Two places in a toy's gear train each need a gear that takes drive from a 10-tooth pinion and passes it to a 40-tooth wheel, both at module 0.5 and 12.5 mm centres, and one design should serve both, so 200,000 are needed a year. It runs greased on a fixed 2 mm steel pin, at 280 rpm in one place and 1,125 in the other, between housing faces 10.9 mm apart, the one on the input side being 4.4 mm across. Measured from the inner side of the input teeth, which are 3 mm wide, the driven wheel lies 1 to 4 mm away in one place and 2.5 to 5.5 in the other, where it also shifts 0.6 mm further out whenever an overload clutch slips; the highest tooth load is 6 N.

A 40-tooth wheel and a 10-tooth pinion in one piece give 4 to 1 at each mesh. I mould it in acetal, which runs on a greased steel pin without a bush; the bore is 2.1 mm.

The pinion is 7.5 mm long. That covers the driven wheel in both places, including the shift to 6.1 mm, so one mould does for both. Ten teeth at 20 degrees would be badly undercut, so the pinion's profile is shifted out by 0.3 module and the wheel's in by as much, which keeps the 12.5 mm centres. About 0.9 mm of wall stays between tooth root and bore.

The wheel is dished to a 1.5 mm web, to avoid a thick disc that would sink. Its hub is flush with the rim and takes the thrust. The gate sits on a small pad 3.5 mm from the axis, outside the housing's 4.4 mm face, so its scar never rubs.

The part in CadQuery (millimetres):

```python
"""Compound gear."""

import math
import cadquery as cq

WALL = 1.5
DRAFT = 1
LEAD = 0.3
MODULE = 0.5
PINION_TEETH = 10
WHEEL_TEETH = 40
SHIFT = 0.3
BACKLASH, GEAR_PLAY = 0.08, 0.1
WHEEL_WIDTH, PINION_WIDTH = 3, 7.5  # the long pinion stays in mesh when the driven wheel shifts as the overload clutch slips
GEAR_PIN_D = 2
GEAR_GATE = (0, 3.5)  # a pad beside the hub takes the gate, outside the thrust face


def swung(centre, radius, degrees):
    """The (y, z) at that radius from centre, so many degrees about +x from straight down."""
    return centre[0] + radius * math.sin(math.radians(degrees)), centre[1] - radius * math.cos(math.radians(degrees))


def toothed(teeth, start, width):
    """Involute teeth about the x axis, 20 degrees. A pinion has a tooth on top and a wheel a gap, so that they mesh one over the other."""
    shift, pressure = SHIFT if teeth == PINION_TEETH else -SHIFT, math.radians(20)
    pitch, lift = MODULE * teeth / 2, math.copysign(0.2, shift)
    base, root, tip = pitch * math.cos(pressure), pitch + MODULE * (lift - 1.3), pitch + MODULE * (lift + 1)
    involute = lambda angle: math.tan(angle) - angle
    half = lambda r: math.degrees((MODULE * (math.pi / 2 + 2 * shift * math.tan(pressure)) - BACKLASH / 2) / (2 * pitch) + involute(pressure) - involute(math.acos(min(base / r, 1))))
    step = 360 / teeth
    at = lambda k, r, way: swung((0, 0), r, (k + (teeth != PINION_TEETH) / 2) * step + way * half(r))
    middle = (base + tip) / 2
    outline = cq.Workplane("YZ", origin=(start, 0, 0)).moveTo(*at(0, root, -1))
    for k in range(teeth):
        outline = (
            outline.lineTo(*at(k, base, -1))
            .threePointArc(at(k, middle, -1), at(k, tip, -1))
            .lineTo(*at(k, tip, 1))
            .threePointArc(at(k, middle, 1), at(k, base, 1))
            .lineTo(*at(k, root, 1))
        )
        if k < teeth - 1:
            outline = outline.lineTo(*at(k + 1, root, -1))
    return outline.close().extrude(width)


wheel = toothed(WHEEL_TEETH, 0, WHEEL_WIDTH)
pinion = toothed(PINION_TEETH, -PINION_WIDTH, PINION_WIDTH)

recess = cq.Workplane("YZ", origin=(WHEEL_WIDTH, 0, 0)).circle(16 / 2).extrude(WALL - WHEEL_WIDTH, taper=DRAFT)

floor = cq.Workplane("YZ", origin=(WALL, 0, 0))
hub = floor.circle(4.6 / 2).extrude(WHEEL_WIDTH - WALL, taper=DRAFT)
pad = (
    floor.center(GEAR_GATE[0] / 2, GEAR_GATE[1] / 2)
    .slot2D(GEAR_GATE[1] + 1.6, 1.6, 90)
    .extrude(WHEEL_WIDTH - WALL, taper=DRAFT)
)

bore = (
    cq.Workplane("YZ", origin=(-PINION_WIDTH, 0, 0))
    .circle((GEAR_PIN_D + GEAR_PLAY) / 2)
    .extrude(PINION_WIDTH + WHEEL_WIDTH)
)

# The lead-in of the bore
mouth_r = (GEAR_PIN_D - 0.1) / 2 + LEAD
mouth = cq.Solid.makeCone(
    mouth_r, mouth_r - (LEAD + 0.1), LEAD + 0.1, cq.Vector(-PINION_WIDTH, 0, 0), cq.Vector(1, 0, 0)
)

result = wheel.union(pinion).cut(recess).union(hub).union(pad).cut(bore).cut(cq.Workplane(obj=mouth))
```
